- A model anvil for a carved smith who really moves his hammer.
- Stand: a pine block with a top of 37 x 28 mm. Two 4 x 16 dowels stand 9 mm either side of its middle, along the length.
- Hammer: a 9 mm square steel face that comes to rest 25 mm above the stand's top, 30 mm from the middle toward one end and 2 mm off the centre line. It weighs about 16 g, drops about 24 mm, and strikes four times a turn, up to four times a second.
- It should read as a blacksmith's anvil with two different ends.
- Indoors, painted dark; 12 a year.

The hammer lands beyond the stand's edge, so one end of the anvil has to reach out under it and take the taps. That makes beech the choice: harder than pine, quieter and lighter than metal, and easily carved on the router from two sides.

The body tapers from the stand's 37 × 28 mm to a face of 35 × 22, 25 mm up. A square beak runs 25 mm beyond the face toward the hammer. Its top is level with the face, so the hammer rests at the right height. Where the hammer lands, the beak is still about 10 mm wide and 10 deep. It thickens toward the body, where the bending is greatest.

The other end is a round horn, 21 mm beyond the face, tapering from 15 mm across to 6. Its top lies 1 mm below the face, which marks the step of a real anvil.

Two dowel holes, 8.5 mm deep, are drilled from below in a jig.

CAD program (CadQuery, mm):

```python
"""Anvil."""

import cadquery as cq

GLUE = 0.1  # glue line between carved faces, and round a dowel
DOWEL = (4, 16)
STAND_TOP = (37, 28, 82)
ANVIL_H, ANVIL_FACE, HORN_L, BEAK_L = 25, (35, 22), 21, 25

body = (
    cq.Workplane("XY")
    .rect(*STAND_TOP[:2])
    .workplane(offset=ANVIL_H)
    .rect(*ANVIL_FACE)
    .loft()
)

# the square beak, level with the face
beak = (
    cq.Workplane("YZ", origin=(2 - ANVIL_FACE[0] / 2, 0, 0))
    .moveTo(0, ANVIL_H - 18 / 2)
    .rect(16, 18)
    .workplane(offset=-(BEAK_L + 2))
    .moveTo(0, ANVIL_H - 4 / 2)
    .rect(5, 4)
    .loft()
)

# the round horn
horn = (
    cq.Workplane("YZ", origin=(ANVIL_FACE[0] / 2 - 2, 0, 0))
    .moveTo(0, ANVIL_H - 1 - 7.5)
    .circle(7.5)
    .workplane(offset=HORN_L + 2)
    .moveTo(0, ANVIL_H - 1 - 3)
    .circle(3)
    .loft()
)


def at_root(edge):
    """Whether an edge is an upright one where the beak or the horn meets the body."""
    box = edge.BoundingBox()
    return box.xlen < 1 < box.zlen < ANVIL_H - 1 and abs(edge.Center().x) < ANVIL_FACE[0] / 2 + 2


anvil = body.union(beak).union(horn).edges().filter(at_root).fillet(2)

# the dowel holes
holes = (
    cq.Workplane("XY")
    .pushPoints([(x, 0) for x in (-9, 9)])
    .circle((DOWEL[0] + GLUE) / 2)
    .extrude(DOWEL[1] / 2 + 0.5)
)

result = anvil.cut(holes)
```
